- Leads a small petrol engine's exhaust out under a mower's nose, so that hot gas doesn't collect under the hood.
- Datum: the centre of the muffler's outlet, which faces forward. Its port is 19 mm across, and a bolted plate there holds the pipe.
- The deck carries engine and pipe. Its top is 80 mm below the datum and reaches 170 mm ahead; a bent lip goes on to 186 mm.
- The nose is a wall 269 mm ahead, with its lower edge 82 mm below the datum when the deck is raised. The deck can move 90 mm down and 62 mm forward from there.
- Hot, wet exhaust gas and engine vibration.
- 800 a year.

Heat and condensate would burn off paint and rust plain steel, so the pipe is bare 304 tube, 22 × 1.5 mm. Its 19 mm bore continues the port without a step.

One bend is enough. After 65 mm straight ahead, the pipe turns down 30 degrees on a 50 mm radius and runs 140 mm further. It passes the deck's front edge with about 12 mm to spare and ends 211 mm ahead and 77 mm below the outlet, beyond the lip.

From there the middle of the jet drops another 33 mm before it reaches the nose, so it passes 28 mm under the wall's edge. This is with the deck raised; lowering it only adds room.

The pipe weighs about 180 g, little for its welded end to carry. Hot gas toward dry grass remains a risk to be tested.

CAD program (FreeCAD, mm):

```python
"""Tail pipe. It leaves the muffler along x and aims the gas out under the nose; y points up."""

import math

import FreeCAD as App
import Part
from FreeCAD import Vector

PIPE_D, PIPE_WALL, PIPE_R, PIPE_ANGLE, PIPE_STRAIGHTS = 22, 1.5, 50, 30, (65, 140)

outer = Part.Wire(Part.makeCircle(PIPE_D / 2, Vector(0, 0, 0), Vector(1, 0, 0)))
inner = Part.Wire(Part.makeCircle(PIPE_D / 2 - PIPE_WALL, Vector(0, 0, 0), Vector(1, 0, 0)))
ring = Part.Face(outer).cut(Part.Face(inner)).Faces[0]

inlet = ring.extrude(Vector(PIPE_STRAIGHTS[0], 0, 0))

bend_start = ring.translated(Vector(PIPE_STRAIGHTS[0], 0, 0))
bend_centre = Vector(PIPE_STRAIGHTS[0], -PIPE_R, 0)
bend = bend_start.revolve(bend_centre, Vector(0, 0, -1), PIPE_ANGLE)

bend_end = bend_start.rotated(bend_centre, Vector(0, 0, -1), PIPE_ANGLE)
angle = math.radians(-PIPE_ANGLE)
outlet = bend_end.extrude(Vector(math.cos(angle), math.sin(angle), 0) * PIPE_STRAIGHTS[1])

pipe = inlet.multiFuse([bend, outlet]).removeSplitter()

result = pipe
Part.show(result)
```
